Twelve of these are needed a year, two for each rescue exoskeleton. A stiff cuff wraps the outside of the wearer's upper arm, and along its inside runs a raised flat face with screws in it. The part keeps that face from hurting him through his coat.

- The face is 29 mm wide and 124 mm long. Its centre is the datum.
- Four screw heads, 7.6 mm across, sit in 8.2 mm pockets at ±9.5 mm across and ±25 mm along. They lie 1.3 mm below the face.
- The cuff's curved wall lies 2 mm behind the middle of the face, and meets it at both sides.
- Up to 6 mm is free in front of the face before the sleeve gets tight.
- Held fully out to the side with a 10 kg load, the arm presses outward with about 200 N.
- It gets wet with rain and sweat.

The arm needs a soft strip over a hard, flat face, and the face settles most of the outline. I make the strip 26 × 120 mm, which leaves 1.5 mm of the face free at each side and 2 mm at each end, so that no edge overhangs and catches the sleeve. It covers the heads except for their outer 0.3 mm, which lie below the face anyway.

Foam 4 mm thick fits in the 6 mm of room. On the strip alone, 200 N over 3,100 mm² would be 65 kPa. The foam must therefore give way, so that the arm also comes to rest on the curved wall and the load spreads.

A plain sheet of one thickness is enough, cut flat, with corners of about 5 mm radius that resist peeling. Closed cells keep the water out.

CAD program (FreeCAD, mm):

```python
"""Upper arm liner."""

import FreeCAD as App
import Part
from FreeCAD import Vector

LINER_T = 4
width = 26
height = 120
thickness = LINER_T
reliefs = ()

pad = Part.makeBox(width, height, thickness, Vector(-width / 2, -height / 2, 0))
corners = [e for e in pad.Edges if abs(e.CenterOfMass.z - thickness / 2) < 1e-6]
pad = pad.makeFillet(min(width, height) / 5, corners)
for x, y, d in reliefs:
    pad = pad.cut(Part.makeCylinder(d / 2, thickness, Vector(x, y, 0)))

result = pad
Part.show(result)
```
